The stereo camera of a robot's head looks out of an open-fronted hood. We need one part that holds the camera and closes the gap round it. The head turns at up to 270° a second, outdoors in dry weather. Quantity: ten a year.

Take the middle of the camera's front face as datum, x forward, y left, z up. The camera is 175 wide, 30 high and 33 deep, with fully rounded ends, and weighs 166 g. Two M3 threads, 6 mm deep, open in its underside at x -18, y ±18. Its lead leaves at the back.

The hood is 189 mm wide inside. Its roof is at z 22, and its upper corners slope from y ±94.5 at z 13 to y ±89 at the roof. Four bosses for 2.2 mm tapping screws end at x -7, at (y, z) = (±90, -15) and (±88.5, 16).

Camera and holder should go in from the front as one unit.

The camera's threads are underneath, so the part is a front plate with a shelf behind it.

The shelf is 4 mm thick, 120 mm wide and 20 mm deep. The camera stands on it, and two M3 × 8 screws from below reach 4 mm into the 6 mm threads. The shelf stops short of the camera's back and leaves the lead free.

The plate is 3.5 mm thick and follows the hood's inside with 0.4 mm of play, sloping corners included. Its opening leaves 0.3 mm all round the camera, whose face stands 3.5 mm proud, so the plate's edge stays out of the view.

Four tapping screws go in from the front, onto the hood's bosses. Their heads sit in recesses 1.5 mm deep, with 2 mm of plate under them. The camera is screwed to its shelf on the bench, and both go in together.

It is printed in PA12 powder with the show face down, and needs no tooling.

The model, in build123d:

```python
"""Camera bezel. Closes the hood round the camera, which stands on its shelf.

x points forward, y left, z up. The origin lies on the floor under the robot; the middle of the camera's front face is at (155, 0, 308).
"""

from build123d import *

SLIDE_PLAY = 0.4  # between printed faces that slide
M3_CLEAR, M3_HEAD = 3.4, 6.2
HOOD_HALF = 97.5
HOOD_TOP = 333
HOOD_WALL = 3
BEZEL_X, BEZEL_FOOT, BEZEL_SCREWS = (148, 151.5), 289, [(90, 293), (88.5, 324)]
CAMERA_SIZE = (33, 175, 30)
CAMERA_FACE = 155
CAMERA_Z = 308
CAMERA_SCREWS = [(137, -18), (137, 18)]
ADD = Mode.ADD
CUT = Mode.SUBTRACT
X, Y, Z = Vector(1, 0, 0), Vector(0, 1, 0), Vector(0, 0, 1)
SIDES = (-1, 1)


def span(half, middle=0):
    return middle - half, middle + half


def block(x, y, z, mode=ADD):
    with Locations((min(x), min(y), min(z))):
        Box(abs(x[1] - x[0]), abs(y[1] - y[0]), abs(z[1] - z[0]), align=Align.MIN, mode=mode)


def rod(at, way, d, length, mode=ADD):
    with Locations(Plane(at, z_dir=way)):
        Cylinder(d / 2, length, align=(Align.CENTER, Align.CENTER, Align.MIN), mode=mode)


def screw_hole(seat, way, grip, clear=M3_CLEAR, head=M3_HEAD, room=0):
    """The head bears at seat and faces way; room is the counterbore's depth."""
    rod(seat, -way, clear, grip, CUT)
    if room:
        rod(seat, way, head, room, CUT)


def outline(points):
    """A sketch from corners (u, v), or (u, v, r) where a corner is rounded."""
    with BuildSketch(mode=Mode.PRIVATE) as sketch:
        Polygon(*[p[:2] for p in points], align=None)
        for u, v, r in (p for p in points if len(p) == 3):
            fillet(sketch.vertices().sort_by_distance((u, v, 0))[0], r)
    return sketch.sketch


def slot_outline(centre, length, width):
    with BuildSketch(mode=Mode.PRIVATE) as sketch:
        with Locations(centre):
            SlotOverall(length, width)
    return sketch.sketch


def prism(sketch, along, limits, mode=ADD):
    """Extrudes a sketch or a list of corners along "x" (sketched in y, z), "y" (in x, z) or "z" (in x, y)."""
    plane, way = {"x": (Plane.YZ, X), "y": (Plane.XZ, Y), "z": (Plane.XY, Z)}[along]
    sketch = outline(sketch) if isinstance(sketch, list) else sketch
    extrude(Pos(way * min(limits)) * (plane * sketch), max(limits) - min(limits), dir=way, mode=mode)


def hood_section(inset, foot):
    """Across the hood: a flat top, and chamfered shoulders that blend into upright cheeks."""
    half = [(HOOD_HALF - inset, foot), (HOOD_HALF - inset, 322 - 0.3 * inset, 8 - inset), (90.5 - 0.55 * inset, HOOD_TOP - inset)]
    return half + [(-y, *rest) for y, *rest in reversed(half)]


depth, width, height = CAMERA_SIZE
with BuildPart() as part:
    prism(hood_section(HOOD_WALL + SLIDE_PLAY, BEZEL_FOOT), "x", BEZEL_X)
    prism(slot_outline((0, CAMERA_Z), width + 0.6, height + 0.6), "x", BEZEL_X, CUT)
    block((CAMERA_FACE - depth + 6, BEZEL_X[0]), span(60), (BEZEL_FOOT, CAMERA_Z - height / 2))
    for x, y in CAMERA_SCREWS:
        screw_hole((x, y, BEZEL_FOOT), -Z, 4)
    for side in SIDES:
        for y, z in BEZEL_SCREWS:
            screw_hole((BEZEL_X[0] + 2, side * y, z), X, 2, 2.5, 4.6, 2)

result = part.part
```
